Fourteen magnets of alternating polarity need a turning shell that holds them round a motor's core and closes their magnetic circuit, with about 0.9 T at their backs. Measured from the open rear end, the magnets, 8 mm wide, lie from 3 to 31 mm with their backs on a 45.5 mm circle; a spacing ring 47.5 mm across and 2.2 mm high has its front face at 2.8 mm, with 45.5 mm fingers beyond; and a cap's 45.65 mm spigot enters 3 mm from the front at 34 mm, with a groove 1.1 mm wide and 0.3 mm deep that starts 0.9 mm from the seam. It may be 55 mm across, passes 1.8 N m to the cap, and turns in sea water; we make 2,000 a year.

Closing the circuit takes a magnetic steel, which rules out aluminium and common stainless. S355 tube is turned outside and inside in one chucking, so the magnets run true, and then coated black against rust.

Half of each magnet's flux goes each way round the wall. With 50 mm outside and 45.6 mm inside the wall is 2.2 mm, and 0.9 T x 4 mm / 2.2 mm gives 1.6 T, about as much as this steel carries well.

At the rear a 47.6 mm recess, 2.8 mm deep, gives the spacing ring a shoulder to stop on. It thins the wall to 1.2 mm, but no magnet lies behind it. The ring sits 0.6 mm inside the mouth, which leaves room to cover it.

At the front the bore is 0.05 mm under the spigot for a press fit. A groove facing the spigot's takes epoxy, which sets to a locking ring.

The part in FreeCAD (millimetres):

```python
"""Rotor can."""

import FreeCAD as App
import Part
from FreeCAD import Vector

BODY_D = 50
CAN_L = 34
EDGE_BREAK = 0.2
LEAD_IN = 0.3
CAN_BORE = 45.6  # its wall is the return path of the magnets' flux
RING_SEAT_D, RING_SEAT_H = 47.6, 2.8  # in the can's mouth: the magnet ring stops on its shoulder
LOCK_W, LOCK_DEPTH = 1.1, 0.3  # facing grooves in spigot and can, where epoxy sets to a ring that locks them
LOCK_FROM_SEAM = 0.9


def turned(*corners):
    """The half section of a turned piece, through (diameter, z) corners; a third number is a chamfer there."""
    points = [Vector(d / 2, 0, z) for d, z, *_ in corners]
    section = []
    for i, (d, z, *size) in enumerate(corners):
        point = points[i]
        if size:
            for neighbour in (points[i - 1], points[(i + 1) % len(points)]):
                section.append(point + (neighbour - point).normalize() * size[0])
        else:
            section.append(point)
    return Part.Face(Part.makePolygon(section + section[:1]))


def groove(d, floor_d, start, end):
    """The four corners of a square groove in a half section."""
    return (d, start), (floor_d, start), (floor_d, end), (d, end)


lock = CAN_L - LOCK_FROM_SEAM
can = turned(
    (RING_SEAT_D, 0, LEAD_IN), (BODY_D, 0, EDGE_BREAK), (BODY_D, CAN_L, EDGE_BREAK), (CAN_BORE, CAN_L, LEAD_IN),
    *groove(CAN_BORE, CAN_BORE + 2 * LOCK_DEPTH, lock, lock - LOCK_W), (CAN_BORE, RING_SEAT_H), (RING_SEAT_D, RING_SEAT_H)
).revolve(Vector(0, 0, 0), Vector(0, 0, 1), 360)

result = can
Part.show(result)
```
